- Moves a clamp's fixed jaw sideways, off the line of the plate that carries the station.
- Datum: the carrier's post axis (u = 0) and the carrier's middle plane (y = 0).
- Below: the carrier's top edge, 20 mm thick, u −18 to 30. It has an M8 thread at u = 7 and 8 mm dowels at u = −8 and 22.
- Above: a jaw whose column, 19 mm square, stands at (−24, 28). Its foot points toward +u and takes an M8 screw at (−4, 28) and an 8 mm dowel at (11, 28).
- The jaw's underside lies 14 mm above the carrier's edge.
- Load: 1,200 N down on the column at each grip.
- One piece must serve left-hand and right-hand stations.
- Two dozen a year.

The load stands 18 mm outside the carrier's side face, so this is a short cantilever held by one screw. A 14 mm plate of 6061-T6, milled to outline, fills the height between carrier and jaw.

At the carrier's side face the plate is about 66 mm wide: 1,200 × 18 / (66 × 14² / 6) = 10 MPa. The screw sits 10 mm inside that edge and holds 1,200 × 18 / 10 = 2,160 N, well below an M8's preload.

The outline runs past the jaw's column on both free sides, so the whole foot is supported. One edge slants in toward the carrier, where less width is needed.

Every hole goes right through and can be used from both faces. Turned over, it fits the opposite hand. Its dowel holes are tight; the sliding fit is left to the carrier, so the plate comes off with its dowels in place.

CAD program (CadQuery, mm):

```python
"""Jaw plate. Sets the fixed jaw of a far side station behind the clamp plate."""

import cadquery as cq

CLEAR = {4: 4.5, 5: 5.5, 6: 6.6, 8: 9, 10: 11, 12: 12.5}
LEAD_IN = 0.5
PLATE = 20
SIDE_ANVIL = 7
ROW = 15  # dowel, screw, dowel
JAW_SCREW = 20
JAW_NOSE = -9
JAW_PLATE, JAW_SIDE, CARRIER_SCREW = 14, 28, -15


def reamed(body, mouths, d):
    """A reamed hole with a lead-in chamfer."""
    return body.pushPoints(mouths).cskHole(d, d + 2 * LEAD_IN, 90)


top, column = JAW_PLATE / 2, CARRIER_SCREW + JAW_NOSE
corners = [
    (column - 8, -PLATE / 2),
    (SIDE_ANVIL + 23, -PLATE / 2),
    (SIDE_ANVIL + 23, JAW_SIDE + 11),
    (column - 12, JAW_SIDE + 11),
    (column - 12, 8),
]
plate = (
    cq.Workplane("XY")
    .workplane(offset=-top)
    .polyline(corners)
    .close()
    .extrude(JAW_PLATE)
    .edges("|Z")
    .fillet(2)
    .faces(">Z")
    .workplane(origin=(0, 0, 0))
    .pushPoints([(SIDE_ANVIL, 0)])
    .hole(CLEAR[8])
    .pushPoints([(column + JAW_SCREW, JAW_SIDE)])
    .hole(8)
)
plate = reamed(
    plate,
    [(SIDE_ANVIL - ROW, 0), (SIDE_ANVIL + ROW, 0), (column + JAW_SCREW + ROW, JAW_SIDE)],
    8,
)

result = plate
```
